Needed: the link between shoulder and elbow of a robot arm that handles tiles of up to 30 kg, 200 a year.

- Both joints present their output faces in one plane, with parallel axes 730 mm apart.
- Shoulder output: 144 mm across, twelve M12 threads on 116 mm.
- Elbow output: 124 mm across, eight M12 threads on 96 mm.
- Each output stands 4 mm proud of its joint's fixed case. The M12 screws get hardened washers, 24 mm across.
- Peak joint torques are 2,370 N·m at the shoulder and 1,530 N·m at the elbow. When the base swings or brakes, the link is also twisted about its length, by an estimated 1,070 N·m.
- A 27 mm conduit and a 10 mm cable bundle run inside. The bundle comes from the shoulder's centre, through a 40 mm grommet, and leaves by an M25 fitting in the side, 348 mm from the shoulder, which a hand must reach from within. It runs on outside to a second M25 fitting, at the elbow's centre.
- The conduit's holders have M6 studs: two in the floor, 150 and 560 mm from the shoulder and 36 mm off the centre line, away from the side fitting; and one outside, on the fitting's side, at 605 mm.
- Between the joints the cables must be covered, yet stay accessible. Dust and splashes.

Twist decides the section. An open trough with a screwed lid is easiest to cast and to wire, but with 8 mm walls it would see about 155 MPa of shear at 1,070 N·m, more than cast A356 bears. Closed into a box of about 160 x 90 mm, the walls see 6 MPa away from their openings.

So the middle 350 mm are cast as a box round one core, with a 7 mm roof and a bulkhead at each end. Each bulkhead has two 35 mm holes: the conduit passes both bulkheads, the bundle only the one near the shoulder. A 90 x 56 mm hand hole in the roof reaches the fitting. The ends stay open for wiring. A sheet cover that carries no load closes the arm between the hubs. The walls of the open ends thicken toward the bulkheads; these short lengths are the weak spot and need a load test.

Sand casting suits 200 a year, and the outside has 1.5° of draft. Both hubs are milled in one set-up, which keeps the axes parallel. Each has a 3 mm recess that centres on the output, and 16 mm under the M12 screws.

The model, in CadQuery:

```python
"""Upper arm."""

import math
import cadquery as cq


def sin(degrees):
    return math.sin(math.radians(degrees))


def cos(degrees):
    return math.cos(math.radians(degrees))


def tan(degrees):
    return math.tan(math.radians(degrees))


def ring(pcd, count, start=0.0):
    """Spots on a bolt circle."""
    return [(pcd / 2 * cos(start + 360 * k / count), pcd / 2 * sin(start + 360 * k / count)) for k in range(count)]


CLEAR = {3: 3.4, 4: 4.5, 5: 5.5, 6: 6.6, 8: 9, 10: 11, 12: 13.5}
LEAD_IN = 0.5
DRAFT = 1.5
UPPER_ARM = 730


class SIZE_58:
    hub = 144
    hub_pcd = 116
    hub_bolt = (12, 35, 12)


class SIZE_50:
    hub = 124
    hub_pcd = 96
    hub_bolt = (12, 35, 8)


class ARM:
    ends = (106, 100)
    half = (84, 78)
    gears = (SIZE_58, SIZE_50)
    hub = 196
    recess = 3
    ways = (40, 25)
    spot_face = 24.5
    web = (10, 18)
    pad = 16
    deep = 100
    nose = 44
    wall = 8
    cover = (95, 665)
    bosses = (125, 380, 635)
    holders = (150, 560)
    holder_y = -36
    holder = 52
    side_z = 58
    side_way = 348
    side_holder = 605


class ARM_BOX:  # under the cover
    span = (180, 530)
    roof = 7
    throat = 54
    haunch = 16
    blend = 16
    root = 4
    ways = ((ARM.holder_y, ARM.web[1] + ARM.holder), (20, 42))
    way_d = 35
    hand_hole = (90, 56)


def rod(d, start, end, spots=((0, 0),), x=0):
    """Round bosses or holes along z, placed about a point on the arm's axis."""
    return cq.Workplane("XY", origin=(x, 0, start)).pushPoints(list(spots)).circle(d / 2).extrude(end - start)


def turned(*points, spot=(0, 0), toward=(1, 0)):
    """A profile of (diameter, height), drawn toward one side and revolved about z."""
    profile = [(d / 2, z) for d, z in points]
    plane = cq.Plane((*spot, 0), (*toward, 0), (toward[1], -toward[0], 0))
    return cq.Workplane(plane).polyline(profile).close().revolve(360, (0, 0, 0), (0, 1, 0))


def loft(*wires):
    return cq.Workplane(obj=cq.Solid.makeLoft(list(wires), True))


def hub_bolts(g):
    return ring(g.hub_pcd, g.hub_bolt[2], 180 / g.hub_bolt[2])


def arm_half(x, z):
    """Half the upper arm's width at x along it and z above its hubs' faces."""
    return ARM.half[0] + (ARM.half[1] - ARM.half[0]) * x / UPPER_ARM - (z - ARM.web[0]) * tan(DRAFT)


def arm_side(x):
    """A plane on the outside of the upper arm's side wall at +y."""
    return cq.Plane((x, arm_half(x, ARM.side_z), ARM.side_z), (0, -tan(DRAFT), 1), (arm_half(0, 0) - arm_half(1, 0), 1, tan(DRAFT)))


def arm_plan(z, inset):
    """The upper arm's outline: two round ends and a tapering waist."""
    r = 100 + inset
    along = cq.Vector(UPPER_ARM, ARM.half[1] - ARM.half[0], 0).normalized()
    normal = cq.Vector(-along.y, along.x, 0)
    blends = []  # each from its round end to the waist
    for x, side, end, half in zip((0, UPPER_ARM), (1, -1), ARM.ends, ARM.half):
        reach = end + 100
        up = (half - inset) * normal.y + r
        toward = (normal * up + along * (side * math.sqrt(reach**2 - up**2))).normalized()
        center = cq.Vector(x, 0, 0) + toward * reach
        spots = [center - v * r for v in (toward, (toward + normal).normalized(), normal)]
        blends.append([(p.x, p.y) for p in spots])
    (a, b, c), (d, e, f) = blends
    (a2, b2, c2), (d2, e2, f2) = [[(x, -y) for x, y in blend] for blend in blends]
    return (
        cq.Workplane("XY", origin=(0, 0, z))
        .moveTo(*a)
        .threePointArc(b, c)
        .lineTo(*f)
        .threePointArc(e, d)
        .threePointArc((UPPER_ARM + ARM.ends[1] - inset, 0), d2)
        .threePointArc(e2, f2)
        .lineTo(*c2)
        .threePointArc(b2, a2)
        .threePointArc((inset - ARM.ends[0], 0), a)
        .close()
        .val()
    )


def arm_throat(z, end):
    """The limits of the pocket before (-1) or behind (1) the box, where the walls thicken toward the bulkhead."""
    b, lean = ARM_BOX, (ARM.deep - z) * tan(DRAFT)
    face, half = b.span[end > 0] + end * lean, b.throat - lean
    tip, wide = face + end * UPPER_ARM, half + UPPER_ARM * tan(b.haunch)
    points = [(face, -half), (face, half), (tip, wide), (tip, -wide)]
    wire = cq.Wire.makePolygon([cq.Vector(x, y, z) for x, y in points], close=True)
    return wire.fillet2D(b.blend, [v for v in wire.Vertices() if abs(v.X - face) < 1])


def arm_screws():
    return [(x, side * (arm_half(x, ARM.deep) - 10)) for x in ARM.bosses for side in (-1, 1)]


def arm_core():
    """The room in the upper arm's box, with the cable ways through both bulkheads and the hand hole in the roof."""
    b, (start, stop) = ARM_BOX, ARM_BOX.span
    ends = (start + ARM.wall - 1, stop - ARM.wall + 1)
    sections = [
        cq.Wire.makePolygon(
            [cq.Vector(x, side * (arm_half(x, z) - ARM.wall), z) for x, side in zip((*ends, *ends[::-1]), (-1, -1, 1, 1))],
            close=True,
        )
        for z in (ARM.web[1], ARM.deep - b.roof)
    ]
    ways = cq.Workplane("YZ", origin=(start - ARM.wall, 0, 0)).pushPoints(list(b.ways)).circle(b.way_d / 2).extrude(stop - start + 2 * ARM.wall)
    hand_hole = cq.Workplane("XY", origin=((start + stop) / 2, 0, ARM.deep - b.roof)).slot2D(*b.hand_hole).extrude(b.roof)
    return loft(*sections).edges().fillet(b.root).union(ways).union(hand_hole)


def arm_casting():
    """The upper arm with its scooped ends, bosses and hubs. Its middle is a closed box between two bulkheads, which takes the twist when the base swings or brakes."""
    lean = (ARM.deep - ARM.web[0]) * tan(DRAFT)
    body = loft(arm_plan(ARM.web[0], 0), arm_plan(ARM.deep, lean))
    room = loft(arm_plan(ARM.web[1], ARM.wall + 2 * lean - 2), arm_plan(ARM.deep, ARM.wall + lean - 2))
    for end in (-1, 1):
        body = body.cut(room.intersect(loft(arm_throat(ARM.web[1], end), arm_throat(ARM.deep, end))))
    body = body.cut(arm_core())
    for x, y in arm_screws():
        boss = turned((0, ARM.web[0] + 1), (19, ARM.web[0] + 1), (14, ARM.deep), (0, ARM.deep), spot=(x, y), toward=(0, y))
        body = body.union(boss)
    for start, end in ((ARM.cover[0], -ARM.ends[0] - 1), (ARM.cover[1], UPPER_ARM + ARM.ends[1] + 1)):
        scoop = [(start, ARM.deep), (end, ARM.nose), (end, ARM.deep + 1), (start, ARM.deep + 1)]
        body = body.cut(cq.Workplane("XZ").polyline(scoop).close().extrude(120, both=True))
    for x in (0, UPPER_ARM):
        body = body.union(turned((0, -ARM.recess), (ARM.hub - 1, -ARM.recess), (ARM.hub, ARM.web[0]), (0, ARM.web[0]), spot=(x, 0)))
    return body


part = arm_casting()
for x, g, way_d in zip((0, UPPER_ARM), ARM.gears, ARM.ways):
    part = (
        part.cut(turned((0, -ARM.recess), (g.hub + 1, -ARM.recess), (g.hub, LEAD_IN - ARM.recess), (g.hub, 0), (0, 0), spot=(x, 0)))
        .cut(rod(way_d, 0, ARM.web[1], x=x))
        .cut(rod(CLEAR[12], 0, ARM.web[1], hub_bolts(g), x))
        .cut(rod(ARM.spot_face, ARM.pad, ARM.web[1], hub_bolts(g), x))
    )
part = part.cut(rod(5, ARM.deep - 14, ARM.deep, arm_screws()))
part = part.cut(rod(6, *ARM.web, [(x, ARM.holder_y) for x in ARM.holders]))
for d, x in ((25, ARM.side_way), (6, ARM.side_holder)):
    part = part.cut(cq.Workplane(arm_side(x)).workplane(offset=-2 * ARM.wall).circle(d / 2).extrude(2 * ARM.wall + 1))

result = part
```
